A camera mast, a 25 mm square tube, stands in the middle of a robot's 246 mm wide lid. Two steel corner braces 25 mm wide and 4 mm thick steady it, one to each side, and reach out 177 mm over the moving tracks. Design what the mast and braces stand on.

Heights from the lid's top: the track's cleats pass at 8 mm, from 140 mm outward, and want at least 10 mm of air below the braces. From the mast's axis, the braces have 6.6 mm holes at 62 and 113 mm. M6 nuts in the tub's rim lie under the 113 mm holes, and an M8 screw comes up through the lid on the axis.

A snag of 30 N at the mast's top gives 30 N·m at its foot, in any direction. A strip 50 mm wide is free across the lid. One a robot, 25 a year.

The braces need at least 18 mm of lift: 8 mm to the cleats and 10 mm of air. A bar 20 mm high gives 12 mm of air, and one solid piece across the lid also ties both braces to the mast. It is sawn from 6061 flat bar, 25 mm wide like the mast and braces, and 246 mm long to bear on the rim at both sides.

At ±113 mm, 6.6 mm clearance holes let long M6 bolts clamp brace, bar and lid to the rim's nuts. At ±62 mm the bar itself is tapped M6; a 16 mm bolt through the 4 mm brace has 12 mm of thread, two diameters. The central 9 mm hole passes the M8 screw.

A fore-and-aft snag tries to roll the bar over its edge. Half of 30 N·m over 12.5 mm is 1.2 kN for each rim bolt, well within M6.

The height also gives depth for threads, so no loose nuts are needed under the braces.

CAD program (build123d, mm):

```python
"""Cross strap; z = 0 lies at half its height, 10 above the lid's top."""

from build123d import *

CLEAR = {2.5: 2.9, 3: 3.4, 4: 4.5, 5: 5.5, 6: 6.6, 8: 9, 12: 12.5}  # clearance holes
LID_W = 246
RIM_SCREW_Y = 113
TUBE = 25
CROSS_T = 20  # lifts the braces 12 over the cleats
BRACE_PITCH = 51
CORE_SCREW = 8

with BuildPart() as strap:
    Box(TUBE, LID_W, CROSS_T)
    with GridLocations(0, 2 * RIM_SCREW_Y, 1, 2):
        Hole(CLEAR[6] / 2)
    with GridLocations(0, 2 * (RIM_SCREW_Y - BRACE_PITCH), 1, 2):
        Hole(6 / 2)  # M6
    Hole(CLEAR[CORE_SCREW] / 2)

result = strap.part
```
